Compressed air leaves our pump at about 200 °C and has to cool before it reaches the water filter. Design the cooler as a single line between two 10 mm compression fittings, each taking 9 mm of tube.

Datum is the tube's end in the outlet fitting; x points into the machine, y toward its middle, z up. The tube leaves there along +x. The inlet end lies at (105, 82, 127), and the tube enters that fitting along +x. That fitting hangs on a hose. A clip on the frame can hold a 10 mm tube at (91, 19, -219).

The room runs from x = 0 to 155, y = -20 to 215 and z = -245 to 134. A steel roof bar, 25 mm wide, crosses its top along y at x = 70. At x = 155 lies a fan's round intake, 165 mm across and centred at y = 85, z = -116, which draws air across this space. Flow is 150 L/min at 0.5 MPa, 0.8 MPa at most; keep the bore above 6 mm. The machine is wheeled about and shakes. 3,000 a year, one each.

The room is tall and narrow with a fan beside it, so an upright helix fits. A finned radiator would cool better for its size, but needs headers and brazing; one bent tube has no joints between its fittings.

I use 6061-T4 aluminium tube, 10 x 1.5 mm. The bore is 7 mm, and 0.8 MPa stresses the wall by only 0.8 x 3.5/1.5 = 1.9 MPa.

The helix has 19.25 turns at 42 mm radius, about four tube diameters, which bends without flattening much. The lowest half turn has a pitch of 43 mm, as the return leg passes close under it. The highest has 50 mm, which leaves 2 mm under the corners of a 17 mm nut on the inlet fitting. The 18.25 turns between them get (354.75 - 21.5 - 25)/18.25 = 16.9 mm, which leaves 7 mm between turns for the fan's air. Their outside stays 27 mm from the intake.

Air enters at the top through a level half turn and winds down. Another half turn at the foot leads to a straight leg, which climbs back to the outlet beside the turns. In all there are 5.7 m of tube with 0.18 m² of surface. The lowest turn passes through the clip.

The inlet fitting hangs on its hose and can't hold the top. With the lower clip alone, a sideways jolt of 1 g would move the top by about 25 mm, and it lies only 2 mm under the roof bar. So a second clip, on the roof bar, holds the tube at (74, 82, 127). The frame's designer is asked for this clip, and for a 5.5 mm hole through the bar at x = 74, y = 67, countersunk from above for its M5 screw. Between the clips the same jolt still moves the middle turns by about 2 mm.

The surface sets the number of turns. 150 L/min of free air is 3 g/s, or 3 W/K. With 1 m/s of air past every turn, the bare tube passes about 30 W/m²K. With 8.25 turns, all at 43 mm pitch, it would have 0.09 m² and pass 2.7 W/K in all. In a room at 25 °C the air would then leave at 25 + 175 x exp(-2.7/3) = 96 °C. Filter bowls commonly stand 60 °C, and at 96 °C the water is still vapour. The 0.18 m² of 19.25 turns pass 5.4 W/K, and the air leaves at 25 + 175 x exp(-5.4/3) = 54 °C; measure this on a running pump. At 54 °C and 0.5 MPa, only room air damper than about 80% drops water in the filter; drier air carries its water on as vapour.

Fewer than half the turns face the intake, so a sheet hood must lead the fan's air across all of them. The frame's designer is asked for it. It reaches from x = 81 to the intake, where it opens to 165 mm, and from z = -210 to 100. Beside the turns its sides stand at y = 9 and y = 111, and it is cut out where the tube passes. The fan then draws in 3 x 146 = 440 W of heat, so measure the temperature of what it cools as well.

CAD program (CadQuery, mm):

```python
"""Coil. Return leg, a level half turn, the left-hand turns, and a level half turn to the inlet fitting.

The brief's datum lies at (16, -220, 405) here; the axes point the same way.
"""

import math

import cadquery as cq

X, Y, Z = cq.Vector(1, 0, 0), cq.Vector(0, 1, 0), cq.Vector(0, 0, 1)
TUBE_H = 15
END_BAR_Z = 405
COIL, COIL_R, COIL_D, COIL_WALL, COIL_BEND = cq.Vector(97, -160, 177), 42, 10, 1.5, 25
COIL_YAW = math.radians(10)
COIL_TURNS, COIL_H, STRAIGHT, TOP_R = 19.25, 354.75, 15, 32
LOW_PITCH, HIGH_PITCH = 43, 50  # lowest and highest half turn: they clear the return leg and the inlet fitting
COIL_PITCH = (COIL_H - (LOW_PITCH + HIGH_PITCH) / 2) / (COIL_TURNS - 1)  # the turns between them
RETURN_Y = -220
SOCKET = 9
COIL_FOOT = COIL + Y * STRAIGHT
TANGENT = COIL_FOOT - cq.Vector(math.cos(COIL_YAW), math.sin(COIL_YAW), 0) * COIL_R
LEAD_IN = cq.Vector(-math.sin(COIL_YAW), math.cos(COIL_YAW), 0)
RISER = TANGENT - LEAD_IN * ((TANGENT.y - RETURN_Y) / LEAD_IN.y)
BULKHEAD = cq.Vector(TUBE_H, RETURN_Y, END_BAR_Z)
COIL_PATH = [BULKHEAD + X, cq.Vector(RISER.x, RETURN_Y, END_BAR_Z), RISER, TANGENT]
COIL_TOP = COIL + cq.Vector(0, -COIL_R, COIL_H)


def tube(path, at, heading, frenet=False):
    return (
        cq.Workplane(cq.Plane(origin=at, xDir=Z, normal=heading))
        .circle(COIL_D / 2)
        .circle(COIL_D / 2 - COIL_WALL)
        .sweep(path, isFrenet=frenet, clean=False, transition="transformed" if frenet else "right")
    )


leg = cq.Wire.makePolygon(COIL_PATH).fillet(COIL_BEND)
half_turn = cq.Edge.makeThreePointArc(TANGENT, COIL_FOOT + Y * COIL_R, COIL_FOOT + X * COIL_R)
run_in = cq.Edge.makeLine(COIL_FOOT + X * COIL_R, COIL + X * COIL_R)
foot = cq.Workplane(obj=cq.Wire.assembleEdges(leg.Edges() + [half_turn, run_in]))

# The close turns are drawn in three lengths, as a single helix of them all is too long to sweep well
close = ((COIL_TURNS - 1) / 3, COIL_PITCH)
helix, turned, height = [], 0, 0
for count, pitch in [(0.5, LOW_PITCH), close, close, close, (0.5, HIGH_PITCH)]:
    length = cq.Wire.makeHelix(pitch, count * pitch, COIL_R, center=COIL + Z * height, lefthand=True)
    helix += length.rotate(COIL, COIL + Z, -360 * turned).Edges()
    turned, height = turned + count, height + count * pitch
turns = cq.Workplane(obj=cq.Wire.assembleEdges(helix))

top = (
    cq.Workplane("XY", origin=COIL_TOP.toTuple())
    .lineTo(-STRAIGHT, 0)
    .threePointArc((-STRAIGHT - TOP_R, TOP_R), (-STRAIGHT, 2 * TOP_R))
    .lineTo(STRAIGHT + SOCKET, 2 * TOP_R)
    .wire()
)

result = (
    tube(foot, COIL_PATH[0], X)
    .union(tube(turns, COIL + X * COIL_R, Y * -1, frenet=True), clean=False)
    .union(tube(top, COIL_TOP, X * -1), clean=False)
)
```
